Design the station keys of a car radio: ten number keys and one shift key. Positions are x from the face's middle and z up from the case's underside; heights count forward from the case rim, all in mm.

- Openings in the face, whose front is at height 10: ten of 9.7 x 6.5, centred at z = 7.3 from x = -25.2 at 11.1 pitch, and one of 4.1 diameter at (-36, 7.6).
- Behind each centre sits a switch with its top at height 4.3, stroke 0.2, 1.6 N.
- The circuit board's front is at height 1.8 and the shell's inside at 8.2. The board is 1.2 thick and may be drilled.
- Screw bosses of 4.2 diameter stand at (-8.5, 12.7) and (47, 12.7). Display glass begins at z = 18.5.
- At most 3.5 N at the middle of a key; the key returns by itself.
- Lamps on the board light the keys from behind.
- 60,000 sets a year, assembled by hand.

Eleven loose keys would need guides and eleven placings, so all are one moulding in translucent PC-ABS, painted on the outside.

Each cap hangs on an arm 1.4 mm wide and 1 mm thick from a common bar at z = 15 to 16.4. That is the free strip between the screw bosses and the glass. The bar fills the space from board to shell, so it is trapped there, and two 1.1 mm pegs locate it in the board.

From bar to key centre the arm is 7.7 mm. A stem of 2 mm ends 0.12 mm short of the switch, so a press moves 0.32 mm. The arm adds about 0.6 N to the switch's 1.6 N, giving 2.2 N. Its root sees 0.6 x 7.7 / 0.233 = 20 MPa.

Number caps are 9.2 x 6 mm, 0.25 mm clear all round, and stand 1 mm proud with a small ridge for the finger. Pockets on both sides of their stems avoid thick plastic.

The part in FreeCAD (millimetres):

```python
"""Number keys."""

import math

import FreeCAD as App
import Part
from FreeCAD import Vector

FRONT = 10
INSIDE = 8.2
KEY_BOARD = 1.8
KEY_BOARD_T = 1.2
KEY_BACK = 6.4
KEY_IDLE = 0.12
SWITCH_H = 2.5
BAR = 1.4
ARM_T = 1
NUMBERS = [(-25.2 + 11.1 * k, 7.3) for k in range(10)]
SHIFT = (-36, 7.6)
NUMBER_BAR = 15.7  # the keys hinge on this
KEY_PEGS = [(-30, NUMBER_BAR), (63, NUMBER_BAR)]
SIDES = (-1, 1)
TO_FRONT = Vector(0, -1, 0)
TO_BACK = Vector(0, 1, 0)


def level(u, v, height):
    """A point on a plane parallel to the face, at a height towards the front."""
    return Vector(u, -height, v)


def narrowing(length, taper):
    """How far a side leans in over a length, at a taper in degrees."""
    return length * math.tan(math.radians(taper))


def rounded_rect(u, width, depth, radius, height):
    """A wire with rounded corners, centred on (u, 0)."""
    a, b = width / 2, depth / 2
    k = radius * (1 - math.sqrt(0.5))

    def p(x, z):
        return level(u + x, z, height)

    return Part.Wire([
        Part.LineSegment(p(-a + radius, -b), p(a - radius, -b)).toShape(),
        Part.Arc(p(a - radius, -b), p(a - k, -b + k), p(a, -b + radius)).toShape(),
        Part.LineSegment(p(a, -b + radius), p(a, b - radius)).toShape(),
        Part.Arc(p(a, b - radius), p(a - k, b - k), p(a - radius, b)).toShape(),
        Part.LineSegment(p(a - radius, b), p(-a + radius, b)).toShape(),
        Part.Arc(p(-a + radius, b), p(-a + k, b - k), p(-a, b - radius)).toShape(),
        Part.LineSegment(p(-a, b - radius), p(-a, -b + radius)).toShape(),
        Part.Arc(p(-a, -b + radius), p(-a + k, -b + k), p(-a + radius, -b)).toShape(),
    ])


def tapered_block(u, width, depth, radius, length, taper):
    """A rounded block from the back of the keys towards the front."""
    d = narrowing(length, taper)
    return Part.makeLoft(
        [
            rounded_rect(u, width, depth, radius, KEY_BACK),
            rounded_rect(u, width - 2 * d, depth - 2 * d, radius - d, KEY_BACK + length),
        ],
        True,
        True,
    )


def slot(v, length, width, height):
    """A wire with round ends, centred on (0, v)."""
    r = width / 2
    a = length / 2 - r
    return Part.Wire([
        Part.LineSegment(level(-a, v - r, height), level(a, v - r, height)).toShape(),
        Part.Arc(level(a, v - r, height), level(a + r, v, height), level(a, v + r, height)).toShape(),
        Part.LineSegment(level(a, v + r, height), level(-a, v + r, height)).toShape(),
        Part.Arc(level(-a, v + r, height), level(-a - r, v, height), level(-a, v - r, height)).toShape(),
    ])


def round_front(shape, height, radius):
    """Fillet the edges of the front face, which lies at a height."""
    edges = [e for e in shape.Edges if all(p.Point.y < -height + 0.01 for p in e.Vertexes)]
    return shape.makeFillet(radius, edges)


key = round_front(tapered_block(0, 9.2, 6, 0.8, FRONT + 1 - KEY_BACK, 1), FRONT + 1, 0.5)
d = narrowing(0.3, 10)
ridge = Part.makeLoft(
    [slot(-1.6, 6, 1.1, FRONT + 1), slot(-1.6, 6 - 2 * d, 1.1 - 2 * d, FRONT + 1.3)],
    True,
    True,
)  # a ridge for the finger

# The caps are cored on both sides of their stems
pockets = [tapered_block(s * 2.3, 2.2, 3.6, 0.5, FRONT - 0.5 - KEY_BACK, 1) for s in SIDES]
key = key.fuse(ridge)
for pocket in pockets:
    key = key.cut(pocket)

shift_l = FRONT + 1.2 - KEY_BACK
shift_cap = round_front(
    Part.makeCone(1.8, 1.8 - narrowing(shift_l, 1), shift_l, level(*SHIFT, KEY_BACK), TO_FRONT),
    FRONT + 1.2,
    0.5,
)

# The bar stands between shell and key board, on pegs
u0, u1 = SHIFT[0] - 1, NUMBERS[-1][0] + 1  # from x to x
x0, x1 = u0 - BAR / 2, u1 + BAR / 2
z0, z1 = NUMBER_BAR - BAR / 2, NUMBER_BAR + BAR / 2
upper_bar = Part.makeBox(x1 - x0, INSIDE - KEY_BACK, BAR, level(x0, z0, INSIDE))
d = narrowing(KEY_BACK - KEY_BOARD, 0.6)
lower_bar = Part.makeWedge(
    x0, -KEY_BACK, z0, z0 + d, x0 + d,
    x1, -KEY_BOARD, z1, z1 - d, x1 - d,
)
pegs = [Part.makeCylinder(1.1 / 2, KEY_BOARD_T, level(u, v, KEY_BOARD), TO_BACK) for u, v in KEY_PEGS]
parts = [lower_bar, *pegs]

# Caps on thin arms, with a stem just clear of each switch
parts.append(shift_cap)
for u, v in NUMBERS:
    parts.append(key.translated(Vector(u, 0, v)))
stem_l = KEY_BACK - (KEY_BOARD + SWITCH_H + KEY_IDLE)
for u, v in [SHIFT, *NUMBERS]:
    parts.append(Part.makeBox(1.4, ARM_T, NUMBER_BAR - v, level(u - 0.7, v, KEY_BACK + ARM_T)))
    parts.append(Part.makeCone(1, 1 - narrowing(stem_l, 1), stem_l, level(u, v, KEY_BACK), TO_BACK))

result = upper_bar.multiFuse(parts).removeSplitter()
Part.show(result)
```
